Where the tube leaves a peristaltic pump head, a sprung slider must hold it, or the rollers drag it through. x runs outward from the head's middle, y up from the rotor axis.

- Tubes 4.0 to 11.1 mm across lie along x in a 92° V-notch. Its bottom is at y = -10, in a wall from x = 41.4 outward.
- The slider runs upright in a channel of the lifting block: x = 34.2 to 41.4, 14.2 mm wide, closed at y = 35.5.
- A 4 mm spring at x = 36.5 presses down from the channel's end. At rest it reaches y = 10 and gives 2.7 N; its rate is 0.61 N/mm.
- A thumb pad's tongue, 6 × 3 mm, enters from outside at y = 8.5 and lifts the slider by 11.5 mm.
- With the block 19.4 mm up, an 11.1 mm tube must pass beneath, over an edge at y = 0.
- Cleaned with 70% ethanol. Make 4,000 a year.

One slider has to grip every tube from 4.0 to 11.1 mm, so its lower end is an inverted V facing the notch. The V's apex rests at y = -4.5, where the smallest tube just lifts it. The largest lifts it by about 10 mm and is pressed with 2.7 + 0.61 × 10 = 8.8 N.

The V's prongs are short. Their tips end at y = -8, so with the block up 19.4 - 8 = 11.4 mm is free for the 11.1 mm tube. That is tight and needs a loading trial. The prongs' backs slope to ease the tube in, and a bevel on the outer face leads them down past the notch wall.

The blade is 13.6 mm wide and 2.4 mm thick. Behind it a trough 4.4 mm wide guides the spring and carries its foot. The top ends at y = 23.5, which leaves 0.5 mm above it at full lift. A 6.15 × 3.15 mm opening takes the tongue.

The forces are small, so ABS from a two-plate mould will do. It must be tested with ethanol.

The part in CadQuery (millimetres):

```python
"""Retainer. A blade with an inverted V, and a trough behind it for the spring; z = 0 is its outer face.

z runs outward, as the brief's x does, and z = 0 lies at the brief's x = 41.05. Here x runs across the blade; y is the brief's.
"""

import math

import cadquery as cq

DRAFT = 0.5
STOP_Y = 38
BLADE_W = 13.6
BLADE_T = 2.4
LIFT = 11.5
SPRING_Y = (10, STOP_Y - 2.5)
SPRING_D = 4
TONGUE = (6, 3)
TONGUE_Y = 8.5
TROUGH_H = 4.1

half, tip, apex, top = BLADE_W / 2, -8, -4.5, SPRING_Y[1] - LIFT - 0.5


def trough_outline(inset):
    outer, inner = SPRING_D / 2 + 1.8 - inset, SPRING_D / 2 + 0.2 + inset
    low, floor, end = SPRING_Y[0] - 1.6 + inset, SPRING_Y[0] - inset, top - 0.4 - inset
    side = [(outer, low), (outer, end), (inner, end), (inner, floor)]
    return side + [(-x, y) for x, y in side[::-1]]


# short prongs with sloping backs: the largest tube passes under them when the head is open
side = [(3.3, tip), (3.9, tip), (half, apex), (half, top)]
blade = (
    cq.Workplane("XY", origin=(0, 0, -BLADE_T))
    .polyline([(0, apex), *side, *[(-x, y) for x, y in side[::-1]]])
    .close()
    .extrude(BLADE_T, taper=DRAFT)
)

# leads the prongs in behind the notch
lead_in = (
    cq.Workplane("YZ")
    .polyline([(tip, 0), (tip, -1.2), (apex + 2, 0)])
    .close()
    .extrude(half, both=True)
)

trough = (
    cq.Workplane("XY", origin=(0, 0, -BLADE_T - TROUGH_H))
    .polyline(trough_outline(TROUGH_H * math.tan(math.radians(DRAFT))))
    .close()
    .workplane(offset=TROUGH_H)
    .polyline(trough_outline(0))
    .close()
    .loft(ruled=True)
)

tongue_slot = cq.Workplane("XY", origin=(0, TONGUE_Y, -BLADE_T)).box(
    TONGUE[0] + 0.15, TONGUE[1] + 0.15, BLADE_T, centered=(True, True, False)
)

result = blade.cut(lead_in).union(trough).cut(tongue_slot)
```
